- Carries a robot's forearm drive on the elbow reducer. 200 yearly; dust and mist.
- Datum: elbow axis (y) at the robot's middle plane; s forward, z up.
- Elbow output face y = 66, facing −y: Ø85, sixteen M4 on 77, 4 mm dowel.
- Forearm axis: along s at y 0, z 20.
- Forearm motor's plate, Ø100 × 12, seats from behind at s = 48: spigot 82, six M4 on 91. The motor, 80 across corners, reaches back to s = −84.
- Front end at s = 95: bearing 65 × 85 × 10, and its retainer with six M3 on 93.
- Buffers, Ø16 × 12, M5: 67 from the elbow axis at y = 79. A fixed 24 wide lug, upright, meets them with the forearm 76.5° up and 61.5° down; 5 kN.
- Conduit branch: two M4 at s 66 and 82, y −54, z 20.
- Zero notches for a 3 mm gauge blade: one at s 0 above the hub, which faces the notch in the fixed lug's face at y = 70 when the forearm is level; one at the front end, y −54, z 20, in line with the notch in the forearm's shaft.
- Torque 157 N m; 0.7 kN m sideways in a crash.

Two axes cross here at different depths, with a motor passing between them. A hub, a web and a ring make the shortest path. I sand-cast them as one piece in A356, harden it to T6 and mill it from four sides, and the buffers' seats at their own angles.

The ring is R 50. That leaves 9 mm round the 82 bore for the M4 threads behind, and 7.5 mm round the bearing for the M3 threads in front. The web lies between y = 51 and 64, so the motor's plate at R 50 passes it by 1, and the motor's corners at 40 by 11.

The sideways crash is what shapes the web. Alone, it is 13 thick and about 89 high between hub and ring, and would see 0.7×10⁶ / (89 × 13²/6) = 280 MPa, over the yield of 165. So a keel runs under the motor from hub to ring. With it I estimate about 100 MPa, to be tested.

The buffers stand on cast bosses that grow out of the web. As drawn, the bosses, the hub, the keel and the ring meet the web in sharp inside corners, where a casting tears as it cools and a blow starts a crack. They need R 3 before the pattern is made. Two cuts run into these radii. The Ø101 seat of the motor's plate takes the radius off behind the ring, 0.5 from the plate's edge, so that cut needs R 2 in its own corner, and the plate's edge a 2 mm chamfer to clear it. The sinks of four hub screws lie 0.5 from the keel, so they must be milled from y = 48, through its radius. The model has none of these changes yet: it lacks the radii and the chamfer, and its sinks start at y = 51.

The model, in build123d:

```python
"""Elbow housing. The origin is the brief's datum, and s runs along -x; the near side is -y.

J3 is the elbow axis and J4 the forearm axis. The lug of the LUG names is the ring round J4, and the adapter is the motor's plate.
"""

import math
from dataclasses import dataclass
from build123d import *

ARM_Y = 158
J4_RISE = 20
J3_RANGE = (75, 60)
OVERRUN = 1.5  # the buffers touch this many degrees past the range
NOTCH_W, NOTCH_DEPTH = 3, 2  # a 3 gauge blade enters the two notches of a joint at its zero
PITCH = {3: 0.5, 4: 0.7, 5: 0.8, 6: 1, 8: 1.25, 10: 1.5, 16: 1.5, 20: 1.5, 25: 1.5, 32: 1.5}
CLEAR = {3: 3.4, 4: 4.5, 5: 5.5, 6: 6.6, 8: 9, 10: 11, 12: 14}
TIGHT = 0.02  # a dowel's hole or a bearing's journal grips by this much, and a dowel's other hole is this much over
FLOAT = 0.3  # axial room of a support bearing, so that it doesn't fight the reducer's own
LEAD = 0.5  # lead-in chamfer
DRAFT, SLIGHT_DRAFT = 2, 1.2  # of the castings, degrees


@dataclass(frozen=True)
class Stop:
    """A lug that runs between two buffers, each on a cast boss."""
    r: int  # of the buffers, from the joint's axis
    y: int  # of the buffers
    lug: int  # its thickness
    buffer: tuple  # diameter, length and thread
    ends: tuple  # where the lug points when it touches, anticlockwise from +x as seen from the near side
    boss: tuple  # its corners: along the lug, across it, and radius


@dataclass(frozen=True)
class Wave:
    """Hat-type strain wave unit. Its mounting face is z = 0, and the output looks to +z."""
    size: int
    ratio: int
    od: int
    ring_l: int
    pcd: int
    count: int
    screw: int
    out_d: int
    length: float
    out_pcd: int
    out_count: int
    dowel: tuple  # diameter and length of the pin that clocks the link to the output
    flex_d: int
    pilot: int
    hub: int
    seal: tuple  # outside and width of the lip seal on the hub
    cord: float
    grams: int


WAVE_25 = Wave(25, 100, 110, 20, 102, 12, 4, 85, 32, 77, 16, (4, 12), 64, 50, 24, (35, 6), 1.5, 1310)
WAVE_PHASE = 22.5  # of the first output thread
RECESS = 2.5  # a link's recess round a strain wave output
ELBOW_Y = (-48, 32)
J3_ADAPTER_T = 12
J3_Y = ARM_Y + ELBOW_Y[0] - J3_ADAPTER_T
J3_STOP = Stop(67, 79, 24, (16, 12, 5), (90 + J3_RANGE[0] + OVERRUN, 90 - J3_RANGE[1] - OVERRUN), ((56, 21, 3), (78, 21, 3), (72, 38, 8), (43, 46, 3)))
LUG_S, LUG_R, LUG_BORE, LUG_RIM, LUG_SPOT = (48, 95), 50, 82, 2, 14  # the rim stands round the adapter's spot face, which runs on into the keel
WEB_Y, WEB_PARTING, WEB_R, WEB_CORNER, HUB_D, HUB_GRIP = (51, 64), 58, 50, 8, 92, 11
LUG_BEVEL, WEB_TOP = 26, 42  # the lug falls away at this angle toward the web, whose front is this high
KEEL_WALL, KEEL_TOP, KEEL_PLAN = 6.5, 20, [(-80, -4), (-40, -4), (36, 46)]
TEE_FLAT, TEE_BOSS, TEE_SCREWS = (74, 54), (44, 24, 6), (-8, 8)  # the conduit tee's seat: forward and out; its boss
WEB_EAR, WEB_TAB = (60, 0, 27), (14, 64)  # carry the rear buffer and the zero notch
J4_ADAPTER_PCD = 91
J4_BEARING = (65, 85, 10)
RETAINER_PCD = 93
UP, DOWN, FAR, NEAR = Location(), Rot(180, 0, 0), Rot(-90, 0, 0), Rot(90, 0, 0)
FRONT = Location(Plane((0, 0, 0), (0, -1, 0), (-1, 0, 0)))


def lift(z):
    return Pos(0, 0, z)


def on_roll_axis(s):
    """On the J4 axis, s forward of J3, in the elbow housing's coordinates."""
    return Pos(-s, 0, J4_RISE) * FRONT


def spaced(count, first=0):
    return [first + 360 * k / count for k in range(count)]


def ring(place, pcd, angles):
    return [place * Rot(0, 0, a) * Pos(pcd / 2, 0, 0) for a in angles]


@dataclass
class Holes:
    """Like holes. Each place lies at a mouth, with its z out of the metal. kind: drill, flat, ream, tap or sink."""
    name: str
    places: list
    d: float
    depth: float
    kind: str = "drill"
    through: bool = False
    fine: float = 0  # the pitch, if it isn't the coarse one

    @property
    def pitch(self):
        return self.fine or PITCH[self.d]

    @property
    def drill(self):
        if self.kind == "tap":
            return round(self.d - self.pitch + 0.001, 1)
        return round(self.d - 0.2, 1) if self.kind == "ream" else self.d

    @property
    def drilled(self):
        if self.through or self.kind not in ("tap", "ream"):
            return self.depth
        return self.depth + (2 * self.pitch if self.kind == "tap" else 0.6)


def clearance(name, places, screw, depth):
    return Holes(name, places, CLEAR[screw], depth, through=True)


def cut(*groups):
    """Takes these holes out of the part that is being built."""
    for holes in groups:
        with Locations(holes.places):
            if holes.kind == "sink":
                Cone(0, holes.d / 2, holes.d / 2, align=(Align.CENTER, Align.CENTER, Align.MAX), mode=Mode.SUBTRACT)
            else:
                Cylinder(holes.d / 2, holes.depth, align=(Align.CENTER, Align.CENTER, Align.MAX), mode=Mode.SUBTRACT)
            if holes.drilled > holes.depth:
                Cylinder(holes.drill / 2, holes.drilled, align=(Align.CENTER, Align.CENTER, Align.MAX), mode=Mode.SUBTRACT)


@dataclass
class Notch:
    """A zero notch. Its place lies in the face, with z out of the metal, and it runs along x."""
    place: Location
    length: float
    depth: float = NOTCH_DEPTH


def notch(*notches):
    for mark in notches:
        with BuildSketch(Plane(mark.place)) as slot:
            with Locations((mark.length / 2, 0)):
                SlotCenterToCenter(mark.length, NOTCH_W)
        extrude(slot.sketch, amount=-mark.depth, mode=Mode.SUBTRACT)


def dowel_hole(output, pcd, angle, dowel, in_link):
    """The clocking dowel's hole: tight in the link, and a slip fit in the reducer. output lies in the reducer's face, with z toward the link."""
    (d, length), place = dowel, ring(output, pcd, [angle])[0]
    return Holes("CLOCKING DOWEL", [place * DOWN], d - TIGHT, length / 2, "ream") if in_link else Holes("DOWEL", [place], d + TIGHT, length / 2 + 0.5, "ream")


def broken(outline):
    """An outline of (r, z) corners; a third number chamfers that corner."""
    points = []
    for before, here, after in zip(outline[-1:] + outline[:-1], outline, outline[1:] + outline[:1]):
        size = here[2] if len(here) > 2 else 0
        for other in (before, after) if size else (after,):
            share = size / math.dist(here[:2], other[:2])
            points.append((here[0] + (other[0] - here[0]) * share, here[1] + (other[1] - here[1]) * share))
    return points


def turned(outline, place=UP, mode=Mode.ADD):
    """Revolves an (r, z) outline about the z of place."""
    with BuildSketch(Plane(place * NEAR)) as section:
        Polygon(*broken(outline), align=None)
    revolve(section.sketch, Axis(place.position, Plane(place).z_dir), mode=mode)


def rod(d, z0, z1, place=UP, mode=Mode.ADD):
    with Locations(place * lift((z0 + z1) / 2)):
        Cylinder(d / 2, abs(z1 - z0), mode=mode)


def bore(d, z0, z1, place=UP):
    rod(d, z0, z1, place, Mode.SUBTRACT)


def seat(d, depth, place, lead=LEAD):
    """A bore with a lead-in, from the face at place down."""
    turned([(0, -depth), (d / 2, -depth), (d / 2, -lead), (d / 2 + lead, 0), (0, 0)], place, Mode.SUBTRACT)


def rounded(outline):
    """A sketch through (u, v, radius) corners."""
    with BuildSketch() as sketch:
        Polygon(*[corner[:2] for corner in outline], align=None)
        for u, v, radius in outline:
            if radius:
                fillet(sketch.vertices().sort_by_distance((u, v, 0))[0], radius)
    return sketch.sketch


def belted(circles):
    """The sketch that a band encloses round (u, v, radius) circles, which are listed anticlockwise."""
    def normal(a, b):
        return math.atan2(b[1] - a[1], b[0] - a[0]) - math.acos((a[2] - b[2]) / math.dist(a[:2], b[:2]))

    def rim(circle, angle):
        return circle[0] + circle[2] * math.cos(angle), circle[1] + circle[2] * math.sin(angle)

    with BuildSketch() as sketch:
        with BuildLine():
            for before, here, after in zip(circles[-1:] + circles[:-1], circles, circles[1:] + circles[:1]):
                start, end = normal(before, here), normal(here, after)
                ThreePointArc(rim(here, start), rim(here, start + (end - start) % math.tau / 2), rim(here, end))
                Line(rim(here, end), rim(after, end))
        make_face()
    return sketch.sketch


def at_y(y):
    """The plane of side views: u is x, v is z, and it looks to the near side."""
    return Plane.XZ.offset(-y)


def edges_at_y(part, y):
    return [e for e in part.edges() if abs(e.bounding_box().min.Y - y) < 0.01 and abs(e.bounding_box().max.Y - y) < 0.01]


def stop_bosses(stop, axis, y):
    """The outlines of a stop's two bosses in the plane at y. axis lies on the joint's axis, at y = 0."""
    return [axis * Pos(0, y, 0) * NEAR * Rot(0, 0, end) * rounded([(u, side * v, radius) for u, v, radius in stop.boss][::side])
            for end, side in zip(stop.ends, (1, -1))]


def buffer_threads(stop, axis):
    _, length, thread = stop.buffer
    seats = [axis * Pos(0, stop.y, 0) * NEAR * Rot(0, 0, end) * Pos(stop.r, side * (stop.lug / 2 + length), 0) * Rot(side * 90, 0, 0)
             for end, side in zip(stop.ends, (1, -1))]
    return Holes("BUFFERS", seats, thread, 2 * thread + 1, "tap")


def buffer_seat(stop):
    """Length and width of the flat that is milled for a buffer. The boss ends at its edge."""
    return 2 * stop.buffer[0] + 4, stop.buffer[0] + 1


def cut_buffer_seats(stop, threads):
    with Locations(threads.places):
        Box(*buffer_seat(stop), stop.buffer[1] / 2, align=(Align.CENTER, Align.CENTER, Align.MIN), mode=Mode.SUBTRACT)
    cut(threads)


def wave_dowel(wave, output, in_link=True):
    return dowel_hole(output, wave.out_pcd, WAVE_PHASE + 180 / wave.out_count, wave.dowel, in_link)


TEE_FOOT = (28, 32, 5)
SLOPE, SLIGHT_SLOPE = math.tan(math.radians(DRAFT)), math.tan(math.radians(SLIGHT_DRAFT))
J3_OUT_Y = J3_Y - WAVE_25.length
HUB_FACE, LUG_REAR, LUG_FRONT = Pos(0, J3_OUT_Y + RECESS, 0) * FAR, on_roll_axis(LUG_S[0]) * DOWN, on_roll_axis(LUG_S[1])
TEE_SEAT = Pos(-TEE_FLAT[0], -TEE_FLAT[1], J4_RISE) * NEAR
HUB_ANGLES = spaced(WAVE_25.out_count, WAVE_PHASE)
HUB_SCREWS = clearance("J3 OUTPUT", ring(Pos(0, J3_OUT_Y, 0) * FAR, WAVE_25.out_pcd, HUB_ANGLES), 4, HUB_GRIP)
HUB_SINKS = Holes("SCREW HEADS", ring(Pos(0, WEB_Y[0], 0) * NEAR, WAVE_25.out_pcd, HUB_ANGLES), 9, J3_OUT_Y - HUB_GRIP - WEB_Y[0], "flat")
HUB_DOWEL, HUB_BUFFERS = wave_dowel(WAVE_25, Pos(0, J3_OUT_Y, 0) * NEAR), buffer_threads(J3_STOP, UP)
HUB_NOTCH = Notch(HUB_FACE * Rot(0, 0, -90) * Pos(HUB_D / 2 + 4, 0, 0), WEB_TAB[1] - HUB_D / 2 - 2)
J3_BOSS_Y = J3_STOP.y + buffer_seat(J3_STOP)[1] / 2
LUG_ADAPTER = Holes("J4 ADAPTER", ring(LUG_REAR, J4_ADAPTER_PCD, spaced(6)), 4, 10, "tap")
LUG_RETAINER = Holes("RETAINER", ring(LUG_FRONT, RETAINER_PCD, spaced(6, 30)), 3, 8, "tap")
LUG_TEE = Holes("CONDUIT TEE", [TEE_SEAT * Pos(x, 0, 0) for x in TEE_SCREWS], 4, 8, "tap")
LUG_NOTCH = Notch(TEE_SEAT * Rot(0, 0, 180) * Pos(TEE_FOOT[0] / 2 + 2, 0, 0), LUG_S[1] - TEE_FLAT[0] - TEE_FOOT[0] / 2)
LUG_CORNER_L = LUG_S[1] - LUG_S[0] + 6
LUG_CORNER = [tuple(Vector(u, v).rotate(Axis.Z, LUG_BEVEL))[:2] for u, v in ((12, LUG_R + 2), (-48, LUG_R + 2), (-48, LUG_R + 30), (12, LUG_R + 30))]  # milled off; the mould needs it


def elbow_keel(bottom):
    """The rib under the J4 motor, from the hub to the lug."""
    with BuildPart() as keel:
        extrude(at_y(WEB_PARTING) * belted([(0, 0, WEB_R - 0.5), (2 * WEB_CORNER - LUG_S[1], bottom + WEB_CORNER + 0.5, WEB_CORNER)]),
                amount=WEB_PARTING - KEEL_PLAN[0][1], taper=DRAFT)
        extrude(at_y(WEB_Y[0]) * belted([(0, 0, WEB_R - KEEL_WALL), (-LUG_S[0], J4_RISE, WEB_CORNER), (4 - LUG_S[0], -KEEL_TOP, WEB_CORNER)]),
                amount=WEB_PARTING, taper=-DRAFT, mode=Mode.SUBTRACT)
        with BuildSketch(Plane.XY.offset(-2 * WEB_R)):
            Polygon(*KEEL_PLAN, (KEEL_PLAN[-1][0], WEB_PARTING), (KEEL_PLAN[0][0], WEB_PARTING), align=None)
        extrude(amount=2 * WEB_R - KEEL_TOP, mode=Mode.INTERSECT)
    return keel.part


def elbow_housing_skin():
    half, r = LUG_R + SLOPE * WEB_PARTING + 1.5, WEB_CORNER  # from the J4 axis down to the web's lower edge at its front
    web = at_y(WEB_PARTING) * belted([WEB_EAR, (0, 0, WEB_R), (-LUG_S[1] - r, WEB_TOP - r, r), (-LUG_S[1] - r, J4_RISE - half + r, r), (0, 0, WEB_R)])
    with BuildPart() as skin:
        with BuildSketch(Plane.YZ.offset(-LUG_S[1] - r)):
            add(belted([(0, J4_RISE, LUG_R), (2 * LUG_R, J4_RISE, LUG_R * (1 + 2 * SLOPE))]))
        extrude(amount=LUG_S[1] - LUG_S[0] + 2 * r)
        split(bisect_by=at_y(WEB_PARTING), keep=Keep.TOP)
        split(bisect_by=Plane((LUG_RIM - LUG_S[0], -LUG_R, 0), z_dir=(1, -SLIGHT_SLOPE, 0)), keep=Keep.BOTTOM)
        extrude(web, amount=WEB_PARTING - WEB_Y[0], taper=DRAFT)
        extrude(web, amount=WEB_PARTING - WEB_Y[1], taper=DRAFT)
        fillet(edges_at_y(skin.part, WEB_Y[1]), 4)
        with BuildSketch(Plane(TEE_SEAT)):
            with Locations((TEE_FOOT[0] / 2 + 2 - TEE_BOSS[0] / 2, 0)):
                RectangleRounded(*TEE_BOSS)
        extrude(amount=-10, taper=-10)
        split(bisect_by=Plane(LUG_FRONT), keep=Keep.BOTTOM)
        add(elbow_keel(J4_RISE - half))
        for boss in stop_bosses(J3_STOP, UP, WEB_PARTING):
            extrude(boss, amount=WEB_PARTING - J3_BOSS_Y, taper=DRAFT)
        tab = at_y(WEB_PARTING) * rounded([(side * WEB_TAB[0] / 2, z, radius) for side, z, radius in ((1, HUB_D / 2 - 2, 0), (1, WEB_TAB[1], 4), (-1, WEB_TAB[1], 4), (-1, HUB_D / 2 - 2, 0))])
        for y in (WEB_Y[0] + 2, HUB_FACE.position.Y):
            extrude(tab, amount=WEB_PARTING - y, taper=DRAFT)
        turned([(0, WEB_PARTING), (HUB_D / 2, WEB_PARTING), (HUB_D / 2 - 0.5, J3_OUT_Y + RECESS), (0, J3_OUT_Y + RECESS)], FAR)
    return skin.part


with BuildPart() as housing:
    add(elbow_housing_skin())
    with BuildSketch(Plane(LUG_FRONT)):
        Polygon(*LUG_CORNER, align=None)
    extrude(amount=-LUG_CORNER_L, mode=Mode.SUBTRACT)
    seat(WAVE_25.out_d, RECESS, HUB_FACE)
    bore(2 * LUG_R + 1, 0, LUG_SPOT, LUG_REAR)
    seat(LUG_BORE, LUG_S[1] - LUG_S[0], LUG_REAR)
    seat(J4_BEARING[1], J4_BEARING[2] + 2 * FLOAT, LUG_FRONT)
    cut_buffer_seats(J3_STOP, HUB_BUFFERS)
    cut(HUB_SCREWS, HUB_SINKS, HUB_DOWEL, LUG_ADAPTER, LUG_RETAINER, LUG_TEE)
    notch(HUB_NOTCH, LUG_NOTCH)

result = housing.part
```
